One of a patrol robot's cameras stands beside its front mast, on the robot's right, and needs a support there. The mast's side is a flat 45 mm wide, with a 10 mm slot up its middle for an M8 nut. The camera has a flat foot 74 mm across, widens to 80 mm at 22 mm up, and is held from below by two M4 threads 62 mm apart, in line with the mast's side. Its axis lies 10 mm behind the slot's middle. It weighs 0.2 kg, but people lean on such things, so allow 100 N downward on its axis. Its height is set on site. The robot works outdoors and 50 are built a year.

A simple angle answers this: one leg on the mast, one under the camera. It is laser cut from 3.04 mm 5052-H32 and bent once.

The camera's axis stands 44 mm from the mast. Its foot then begins at 7 mm, just past the bend, which ends at 6.1 mm, and its widest part clears the mast by 4 mm. The shelf is 78 mm wide and reaches 74 mm out, so only the foot's outer 7 mm overhang.

100 N at 44 mm bends the sheet most at the screw's 9 mm hole, with 4,400 / 106 mm³ = 41 MPa, well within this alloy.

One M8 screw, 30 mm below the top, clamps the shelf at any height in the slot. The hole is 10 mm off the shelf's middle, so that the shelf is centred on the camera. The load tries to turn the shelf with 100 × 10 mm = 1 N·m, which the screw's friction holds.

The part in OpenSCAD (millimetres):

```openscad
// Camera shelf. x runs out from the mast's face, y runs forward from the camera's axis (the slot's middle is at y = 10), and the top is at z = 0.

$fn = 96;
eps = 0.01;

SHEET = 3.04;
CLEAR_4 = 4.5;
CLEAR_8 = 9;
CAMERA_D = 80;
CAMERA_SCREW_PITCH = 62;
CAMERA_OUT = 44;
CAMERA_BACK = 10;
CAMERA_DROP = 30;

CAMERA_SHELF_W = CAMERA_D - 2;

function arc(c, r, from, to, steps = $fn / 4) =
    [for (i = [0 : steps]) let (a = from + (to - from) * i / steps) c + r * [cos(a), sin(a)]];

// Bent sheet seen on edge: one leg down and one leg out from the corner, with a bend of that inside radius.
module bent_section(down, out, t, radius) {
    centre = [radius + t, -radius - t];
    polygon(concat(
        [[0, -down]],
        arc(centre, radius + t, 180, 90),
        [[out, 0], [out, -t]],
        arc(centre, radius, 90, 180),
        [[t, -down]]
    ));
}

difference() {
    rotate([90, 0, 0])
        linear_extrude(CAMERA_SHELF_W, center = true)
            bent_section(CAMERA_DROP + 15, CAMERA_OUT + 30, SHEET, SHEET);

    translate([-eps, CAMERA_BACK, -CAMERA_DROP])
        rotate([0, 90, 0])
            cylinder(d = CLEAR_8, h = SHEET + 2 * eps);

    for (side = [-1, 1])
        translate([CAMERA_OUT, side * CAMERA_SCREW_PITCH / 2, -SHEET - eps])
            cylinder(d = CLEAR_4, h = SHEET + 2 * eps);
}
```
